- Two hoops keep a square vacuum chamber's walls from bending inward. Each hoop is made of two of these pieces: four per oven, 1,600 a year.
- Datum: chamber axis, in the hoop's middle plane.
- Chamber: 314.3 mm square outside, 4.76 mm wall, corners rounded to 10.8 mm. Its size varies a little with welding.
- Load: full vacuum, 0.101 N/mm², on 168 mm of chamber length per hoop, with walls near 300 °C.
- The bare chamber, about 37 kg, is lifted by its hoops during building.
- Room outward: the cabinet's bottom flanges pass 200 mm from the axis as the cabinet is lowered.
- Room along the chamber: heat spreaders begin 9 mm from the hoop's middle plane.

Each hoop takes 0.101 x 168 = 17 N per mm of side. I cut it 38 mm high from 6.35 mm plate. Together with 60 mm of chamber wall it has a section modulus of about 2,900 mm³. The corner moment is 17 x 329² / 12 = 153 N·m, which gives 53 MPa. Hot 304 stainless bears about 110.

The height leaves 5 mm to the passing cabinet flanges, and the thickness leaves the 6 mm that the weld needs beside the spreaders.

A closed hoop would have to slide over a welded tube of uncertain size. Two L-shaped halves are laid on from outside and close on the tube at the size it has. They meet on a diagonal, where the moment is highest, so that joint is welded right through. The inner corner has a 6 mm radius, tighter than the chamber's, so the hoop seats on the flats.

Two 12 mm lifting holes sit 95 mm either side of the middle, close to where a square frame's bending passes through zero.

CAD program (CadQuery, mm):

```python
"""Rib. Half a hoop, laid on over a corner, so that it fits whatever the welded tube's size. The chamber is lifted by the holes, which lie where the hoop bends least.
Origin: the chamber's axis at the hoop's front face, half the plate's thickness ahead of the middle plane; z runs to the back."""

import cadquery as cq

BORE, WALL, WALL_R = 304.8, 4.76, 6
HALF = BORE / 2 + WALL
RIB_T, RIB_H = 6.35, 38  # hoops against the air's pressure
SLING_D, SLING_SPAN = 12, 190


def square_ring(outer, outer_r, inner, inner_r, thickness):
    opening = (
        cq.Workplane("XY")
        .rect(inner, inner)
        .extrude(thickness)
        .edges("|Z")
        .fillet(inner_r)
    )
    return (
        cq.Workplane("XY")
        .rect(outer, outer)
        .extrude(thickness)
        .edges("|Z")
        .fillet(outer_r)
        .cut(opening)
    )


def hoop_mitre(side):
    """The diagonal on which a hoop's halves meet: it is bevelled, welded right through and dressed flush."""
    reach = 2 * (HALF + RIB_H) * side
    return (
        cq.Workplane("XY", origin=(0, 0, -RIB_T))
        .polyline([(-reach, reach), (reach, -reach), (reach, reach)])
        .close()
        .extrude(3 * RIB_T)
    )


rib = (
    square_ring(2 * (HALF + RIB_H), RIB_H, 2 * HALF, WALL_R, RIB_T)
    .intersect(hoop_mitre(1))
    .faces(">Z")
    .workplane(origin=(0, HALF + RIB_H / 2, RIB_T))
    .pushPoints([(-SLING_SPAN / 2, 0), (SLING_SPAN / 2, 0)])
    .hole(SLING_D)
)

result = rib
```
